Sixteen flat-bottomed magnets, 12.7 mm long and 9.1 mm wide, are glued round this core, which carries their flux and passes 1.52 N m to the shaft at up to 8000 rpm; a 12-slot stator surrounds them. Counting from the front end of the magnets, two rings of eight fill 0 to 25.4 mm with their undersides 11.5 mm from the axis; the shaft's seat is 13.02 mm across, and its 16 mm collar ends at −2.2 mm. A balance disc, 2 mm thick with a 16.2 mm bore, sits against each end of the magnets' length, and 6,000 cores are needed a year.

Flux needs soft steel and the shape needs only turning and flats, so free-cutting 11SMnPb30 bar does both jobs. The bore is 13 mm, 0.02 mm tight on the shaft. Warmed to 200 °C it grows by 0.028 mm and drops on. Cold, it would take about 16 kN to press, and that grip at 6.5 mm radius holds some 100 N m.

A hub of 16 mm diameter and 2.2 mm length stands at each end. Both centre a disc, and the front one stops on the collar.

Each magnet gets a milled flat 11.48 mm from the axis, with 0.02 mm left for glue. The flats set each magnet's tilt and its distance from the axis, but they have no shoulders, so a magnet can slide sideways on the wet glue, and 0.2 mm there is 1° of pitch. A jig has to hold the magnets centred on their flats until the glue has set. Twelve slots and eight poles cog 24 times a turn, every 15°. The second ring of flats is turned by half of that, 7.5°, so that the two rings' main cogging cancels.

The part in CadQuery (millimetres):

```python
"""Rotor core. Warmed to 200 C it grows 0.028 and drops onto the shaft's collar; pressed cold it takes 16 kN, and its hub bears 19."""

import cadquery as cq

COLLAR_D = 16
POLES = 8
MAGNET_L = 12.7
SKEW = 7.5
CORE_D = 24.8
CORE_FLATS = 22.96
CORE_BORE = 13
CORE_EDGE = 0.3
CORE_HUB_D, CORE_HUB_L, HUB_EDGE = COLLAR_D, 2.2, 0.1  # the front hub stops on the shaft's collar; both carry a disc
CORE_L = 2 * MAGNET_L
ROW_TURNS = (-SKEW / 2, SKEW / 2)

bore, hub, outside = CORE_BORE / 2, CORE_HUB_D / 2, CORE_D / 2
half = [(bore, CORE_EDGE - CORE_HUB_L), (bore + CORE_EDGE, -CORE_HUB_L), (hub - HUB_EDGE, -CORE_HUB_L), (hub, HUB_EDGE - CORE_HUB_L), (hub, 0), (outside, 0)]
core = (
    cq.Workplane("XZ")
    .polyline(half + [(r, CORE_L - z) for r, z in half[::-1]])
    .close()
    .revolve(360, (0, 0, 0), (0, 1, 0))
)
for row, turn in enumerate(ROW_TURNS):
    flats = (
        cq.Workplane("XY")
        .workplane(offset=row * MAGNET_L)
        .circle(CORE_D)
        .polygon(POLES, CORE_FLATS, circumscribed=True)
        .extrude(MAGNET_L)
        .rotate((0, 0, 0), (0, 0, 1), turn)
    )
    core = core.cut(flats)

result = core
```
